Closes a milk centrifuge drum at 9,000 rpm. Datum: the drum's underside, z = 0.

- Drum base: a turned rim 76.45 mm across, z 3 to 12, above a wider flange. A 2 mm seal ring sits in it at z 9.2, in a groove 73.1 mm across, and needs about 15 % squeeze.
- Ribs: three, with their tops on a 50° cone through radius 16, z 57.8, out to radius 35. They take the clamping force.
- Neck: a separate piece with a 36.95 mm spigot, 0.8 long, and a 40 mm foot at z 56.2.
- Keying pin: 2.5 mm, upright at radius 40.75, z 0 to 12, carried by the cover.
- Skim spout: standing still, with a 51 mm hole whose underside is at z 51.9.
- The ribs may stand 2.0 mm low or 1.8 mm high.
- Load: 6 bar inside; 1,450 N of clamping from the neck.
- Pulled off and washed daily.
- Quantity: 3,000 a year.

The ribs fix a 50° cone and the base fixes a round skirt, so the cover is one spun shell of 1.5 mm stainless 304, polished for washing.

Spinning alone isn't accurate enough to centre it or to squeeze a seal. The skirt, 76 mm inside, is therefore bored to 76.5 mm: 0.025 mm a side on the base, and 15 % squeeze on the ring. That leaves 1.25 mm of wall. Pressure gives 0.6 × 38.25 / 1.25 = 18 MPa, and the wall's own spin about 10 MPa more, far below the metal's yield.

The foot ends at z 5.5, 2.5 mm above the flange, so the cover can follow low ribs down and still clamp them. A lead-in at the foot guides the bore over the ring.

At the top the cone is cut flat at z 56.2 round a 37 mm hole, which centres the neck for welding. The cone passes the spout's hole with 2.0 mm to spare. Ribs 1.8 mm high lift the cover and take 1.8 × cos 50° = 1.2 mm of that, so 0.8 mm is left at worst.

The part in FreeCAD (millimetres):

```python
"""Drum cover."""

import FreeCAD as App
import Part
from FreeCAD import Vector
from math import cos, radians, tan

SLOPE = 50
RISE, SLANT = tan(radians(SLOPE)), cos(radians(SLOPE))
BASE_T = 3
DECK_Z = 12
CONE_FOOT_R = 32
REGISTER_R = 38.25
DISTRIBUTOR_T = 2.8
DISCS = 15
DISC_T = 0.4
DISC_GAP = 0.4
TOP_T = 1.2
RIB_D = 1.2
COVER_TRAVEL = 2.5  # the cover can follow a short stack down so far
COVER_T, COVER_R, COVER_HOLE_R, COVER_FOOT = 1.5, 38, 18.5, BASE_T + COVER_TRAVEL


def on_cone(gap, r):
    """The point at radius r on the cone that stands off the drum base's cone by gap."""
    apex = DECK_Z + CONE_FOOT_R * RISE + gap / SLANT
    return (r, apex - r * RISE)


OVER_STACK = DISTRIBUTOR_T + DISCS * (DISC_T + DISC_GAP)
UNDER_COVER = OVER_STACK + TOP_T + RIB_D
COVER_BORE = [(REGISTER_R + 0.5, COVER_FOOT), (REGISTER_R, COVER_FOOT + 1.2), (REGISTER_R, DECK_Z + COVER_TRAVEL + 0.5),
              (COVER_R - 0.2, DECK_Z + COVER_TRAVEL + 1.5)]  # with a lead-in for the ring
LAND = on_cone(UNDER_COVER + COVER_T, COVER_HOLE_R + 0.8)
INNER_CORNER = on_cone(UNDER_COVER, COVER_R)
OUTER_CORNER = on_cone(UNDER_COVER + COVER_T, COVER_R + COVER_T)


def turned(profile):
    """The solid that a profile sweeps round the z axis."""
    points = [Vector(r, 0, z) for r, z in profile]
    face = Part.Face(Part.makePolygon(points + points[:1]))
    return face.revolve(Vector(0, 0, 0), Vector(0, 0, 1), 360)


def edges_at(shape, z):
    """The edges of a turned shape that run round it at height z."""
    return [e for e in shape.Edges if all(abs(v.Z - z) < 1e-4 for v in e.Vertexes)]


cover = turned([
    on_cone(UNDER_COVER, COVER_HOLE_R),
    INNER_CORNER,
    (COVER_R, COVER_FOOT),
    (COVER_R + COVER_T, COVER_FOOT),
    OUTER_CORNER,
    LAND,
    (COVER_HOLE_R, LAND[1]),
])

# the bend between cone and skirt, inside and outside
cover = cover.makeFillet(4, edges_at(cover, INNER_CORNER[1]))
cover = cover.makeFillet(4 + COVER_T, edges_at(cover, OUTER_CORNER[1]))

cover = cover.cut(turned([(0, COVER_FOOT), *COVER_BORE, (0, COVER_BORE[-1][1])]))

result = cover
Part.show(result)
```
